The plastic cowl of a massage robot stands off its steel frame. At six screws something must bridge the gap, so that tightening does not pull the cowl in.

- Gap from frame plate to the cowl's inner face: 20 mm.
- An M5 screw passes through each and threads into the plate. Tightened, it clamps with up to 5 kN.
- At four places the cowl has a 9.5 mm hole, filled by a steel sleeve of 9 mm outside diameter that bears on this part. The cowl's edge must be backed there too.
- The cowl goes on afterwards and hides everything behind it, so no loose pieces are allowed. The frame plates are mild steel and are coated after welding.
- Yearly need: 1,800.

Loose spacers would fall into the column when the cowl goes on, so these are welded to the frame plates. That settles on weldable mild steel. They are drilled and parted off 12.7 mm bright bar, with the outside left as drawn.

Length is the gap, 20 mm. The 5.5 mm bore clears an M5 screw.

The outside must be larger than the cowl's 9.5 mm hole. At 12.7 mm, a ring 1.6 mm wide backs the plastic while the sleeve bears on the steel inside it. The section is 103 mm², so 5 kN gives 49 MPa.

CAD program (CadQuery, mm):

```python
"""Spacer."""

import cadquery as cq

PILLAR = 12.7
SPACER = 20
CLEAR = {2: 2.2, 2.5: 2.9, 3: 3.4, 4: 4.5, 5: 5.5, 6: 6.6, 8: 9}


result = (
    cq.Workplane("XY")
    .circle(PILLAR / 2)
    .circle(CLEAR[5] / 2)
    .extrude(SPACER)
)
```
